An upright actuator swings a rock shaft whose levers, 200 mm long, move a pair of fingers. Design the arm between them, 300 a year.

The actuator's line of action passes 100 mm from the shaft's axis. Its rod moves 50 mm, and the arm should swing equally above and below the horizontal. The rod ends in a fork 30 wide overall, with a slot of 8.6, 20 deep from the centre of its 12 mm pin hole. The force is 750 N, at most 1 kN.

The shaft is 28 in diameter and has a milled flat, 12.5 from its axis, where the arm sits. The flat faces away from the finger levers, which hang straight down when the arm is level. The arm must come out at the right angle to them without measuring, and stay fixed for good.

To put the pin on the actuator's line at both ends of the stroke, the arm has to be as long as the slant of 100 and 25: 103.1 between centres. In between it strays only 3 mm off the line.

The fork's 8.6 slot takes 8 mm plate, so the arm is laser cut from S355. It is 30 wide with a round end of radius 15, which clears the bottom of the 20 deep slot. The pin hole is reamed to 12, because play there doubles at the fingers.

At the edge of the 46 mm hub, 1 kN x 80 mm on an 8 x 30 section gives 67 MPa.

The shaft's hole is D-shaped with 0.1 mm of play. Its flat lies parallel to the arm. Left loose, the arm could still turn by 1.9 degrees either way, which is 6.5 mm at the fingers. So it is pressed flat against flat while it is welded, and the shaft's flat sets it square to the levers. Arm and shaft are then zinc plated together.

The part in OpenSCAD (millimetres):

```openscad
// Crank.

$fn = 96;

PLATE_T = 8;
MAST_Y = 490;  // the actuator's line of action
LUG_R = 15;
PIN_HOLE = 12;
REACH = 100;
BAR_Y = 640;
SHAFT_D = 28;
SHAFT_Y = BAR_Y - REACH / 2;
CRANK_FLAT = 12.5;
HUB_PLAY = 0.1;
HUB_D = 46;
CRANK_REACH = SHAFT_Y - MAST_Y;
CRANK_THROW = 50;
CRANK_L = norm([CRANK_REACH, CRANK_THROW / 2]);

// For the rock shaft, with its flat toward +y.
module hub_hole(flat) {
    difference() {
        circle(SHAFT_D / 2 + HUB_PLAY);
        translate([-SHAFT_D / 2, flat + HUB_PLAY])
            square(SHAFT_D);
    }
}

module crank() {
    linear_extrude(PLATE_T, center = true)
        difference() {
            union() {
                hull() {
                    translate([-CRANK_L, 0])
                        circle(LUG_R);
                    circle(LUG_R);
                }
                circle(HUB_D / 2);
            }
            hub_hole(CRANK_FLAT);
            translate([-CRANK_L, 0])
                circle(PIN_HOLE / 2);
        }
}

crank();
```
